A robot's wrist swings on a hollow pivot, and a drive shaft runs through that pivot. Design the pivot; 1,500 a year.

Distances are outward from the wrist's centre, in mm.
- The wrist has an M20 × 1 thread from 8 to 14.5 and a plain 20 bore from 14.5 to 18.5.
- A loose collar, 20 bore, fills 18.5 to 22.
- A crossed roller bearing, 20 × 36 × 8, sits at 22 to 30. Its inner ring and the collar must be clamped to the wrist.
- Inside, a 6 mm shaft runs in two 6 × 13 × 5 bearings at 16–21 and 29.5–34.5. A gear hub 12 across turns inside up to 15.5.
- A pulley runs just beyond 34.5.
- Side load on the bearing reaches 500 N.
- It is tightened from outside with a socket, before the pulley goes on.

The pivot can be its own clamping screw. A 20 mm body centres the wrist and the bearing, and a 24 mm head presses inner ring and collar against the wrist.

Five turns of M20 × 1 hold it. The thread ends in a relief 1.5 wide and 18.4 across, so the head clamps before the thread runs out. At 25 N m the pull is about 25 / (0.2 × 0.02) = 6.3 kN. The relief, over the 14 mm bore, has 112 mm² left, which makes 56 MPa. That is light work for 42CrMo4.

Inside, 12.99 mm seats at both ends hold the shaft's bearings, with an 11 mm bore between them as a shoulder. The 14 mm mouth clears the gear hub.

The pulley leaves no room for a tall head, so a 21 mm hexagon, 3.5 high, is milled into it. The rest is turned from bar and blackened.

The part in FreeCAD (millimetres):

```python
"""Wrist trunnion. z = 0 is its inner end, 9.5 out from the wrist's centre, and z points outward."""

import FreeCAD as App
import Part
from FreeCAD import Vector

TIGHT = 0.01  # off the bore that a small bearing is pressed into, up to its shoulder
EDGE = 0.4  # chamfer on turned pieces

BEARINGS = {"686": (6, 13, 5)}
CROSSED_WIDE = 8
J5_BEARING = 22
WRIST_BORE = 20

WRIST_BEARING = 34.5
SMALL_RACE = BEARINGS["686"][1] - TIGHT
TRUNNION_AT = 9.5
TRUNNION_THREAD = 5  # five turns, as in a bearing's lock nut; tightened to 25 N m
RELIEF_D, RELIEF_WIDE = 18.4, 1.5  # the thread runs out into it, so the head clamps inner ring and collar with 1.5 of travel to spare

length = WRIST_BEARING - TRUNNION_AT
head = J5_BEARING + CROSSED_WIDE - TRUNNION_AT
r_body, r_head, r_relief = WRIST_BORE / 2, 24 / 2, RELIEF_D / 2
r_mouth, r_race, r_bore = 14 / 2, SMALL_RACE / 2, 11 / 2
relief_end = TRUNNION_THREAD + RELIEF_WIDE

outside = [
    (r_body - EDGE, 0), (r_body, EDGE),
    (r_body, TRUNNION_THREAD), (r_relief, TRUNNION_THREAD),
    (r_relief, relief_end), (r_body, relief_end),
    (r_body, head), (r_head - EDGE, head), (r_head, head + EDGE),
    (r_head, length - EDGE), (r_head - EDGE, length),
]
inside = [
    (r_mouth + EDGE, 0), (r_mouth, EDGE), (r_mouth, 6.5),
    (r_race, 6.5 + r_mouth - r_race),  # a low step is all chamfer
    (r_race, 11.5), (r_bore + EDGE, 11.5), (r_bore, 11.5 + EDGE),
    (r_bore, 20 - EDGE), (r_bore + EDGE, 20), (r_race, 20),
    (r_race, length - EDGE), (r_race + EDGE, length),
]

points = [Vector(r, 0, z) for r, z in outside + inside[::-1]]
section = Part.Face(Part.makePolygon(points + points[:1]))
trunnion = section.revolve(Vector(0, 0, 0), Vector(0, 0, 1), 360)

# hexagon for a 21 mm socket
flat = Part.makeBox(7, 20, 3.5, Vector(10.5, -10, length - 3.5))
for k in range(6):
    trunnion = trunnion.cut(flat.rotated(Vector(0, 0, 0), Vector(0, 0, 1), 60 * k))

result = trunnion
Part.show(result)
```
